We need the piece that hangs a small robot's gearmotor under its deck. Take the centre of the gearbox's front face as datum. The deck is a flat plate parallel to the motor axis, its underside 27 mm above that centre; it takes M3 screws and is drilled to suit you. The gearbox is 37 mm across and runs back from the face, with a 33 mm motor behind it. Its face has six M3 threads on a 31 mm circle, two of them level with the centre, and a 12 mm boss centred 7 mm toward the deck. Some builders turn the gearbox half round, so allow for the boss on either side. The face screws are M3 × 6 and need at least 3.5 mm of thread.

The wheel pushes up with 15 N, 28 mm in front of the face, and twists with 0.44 N m. Keep within 22.5 mm below the centre and 11 mm in front of the face. Damp pavements happen. 50,000 a year.

The deck is square to the gearbox face, so an L does the job. At 50,000 a year I stamp and bend it from 2 mm mild steel and powder coat it against damp. Two millimetres leaves the M3 × 6 screws 4 mm of thread.

The worst section is the foot's first pair of holes, 9 mm behind the face: 15 N × 37 mm = 555 N mm over 33.2 × 2²/6 = 22 mm³, or 25 MPa, far below yield.

The upright has six 3.4 mm holes and a 12.6 mm wide slot, 26.6 mm long, which takes the boss on either side. At least 2 mm of metal, one sheet thickness, stays between slot and holes for the punches. The upright's free end is a half round of 20 mm radius that stops 21 mm below centre.

The foot runs 40.5 mm back over the motor, with four 3.4 mm holes 30 mm apart across and 23 mm along. All holes stay clear of the 2 mm inside bend.

CAD program (CadQuery, mm):

```python
"""Bracket.

The origin is the centre of the gearbox's front face. +Y points down, away from the deck, and +Z forward, toward the wheel.
"""

import cadquery as cq

OFFSET = 7
MOUNT_R = 31 / 2
SHEET, BEND_R, BRACKET_W, BRACKET_TOP, FOOT_DROP, FOOT_L, FOOT_CORNER = 2, 2, 40, 21, 25, 40.5, 3
SLOT_W, M3_CLEAR = 12.6, 3.4  # the slot takes the boss either way up
FOOT_HOLES = [(x, z) for x in (-15, 15) for z in (-9, -32)]

ROUND_Y = BRACKET_TOP - BRACKET_W / 2  # centre of the rounded end

# bent sheet, up to the rounded end
bracket = (
    cq.Workplane("YZ")
    .polyline([
        (ROUND_Y, 0),
        (ROUND_Y, SHEET),
        (-FOOT_DROP - SHEET, SHEET),
        (-FOOT_DROP - SHEET, -FOOT_L),
        (-FOOT_DROP, -FOOT_L),
        (-FOOT_DROP, 0),
    ])
    .close()
    .extrude(BRACKET_W / 2, both=True)
    .edges(cq.selectors.NearestToPointSelector((0, -FOOT_DROP, 0)))
    .fillet(BEND_R)
    .edges(cq.selectors.NearestToPointSelector((0, -FOOT_DROP - SHEET, SHEET)))
    .fillet(BEND_R + SHEET)
    .edges("|Y").edges("<Z")
    .fillet(FOOT_CORNER)
)

# rounded end
round_end = (
    cq.Workplane("XY")
    .moveTo(-BRACKET_W / 2, ROUND_Y)
    .threePointArc((0, BRACKET_TOP), (BRACKET_W / 2, ROUND_Y))
    .close()
    .extrude(SHEET)
)
bracket = bracket.union(round_end)

# boss slot and motor mounting holes
bracket = (
    bracket.copyWorkplane(cq.Workplane("XY"))
    .slot2D(2 * OFFSET + SLOT_W, SLOT_W, 90)
    .cutBlind(SHEET)
    .copyWorkplane(cq.Workplane("XY"))
    .polarArray(MOUNT_R, 0, 360, 6)
    .circle(M3_CLEAR / 2)
    .cutBlind(SHEET)
)

# foot holes
bracket = (
    bracket.copyWorkplane(cq.Workplane("XZ", origin=(0, -FOOT_DROP, 0)))
    .pushPoints(FOOT_HOLES)
    .circle(M3_CLEAR / 2)
    .cutBlind(SHEET)
)

result = bracket
```
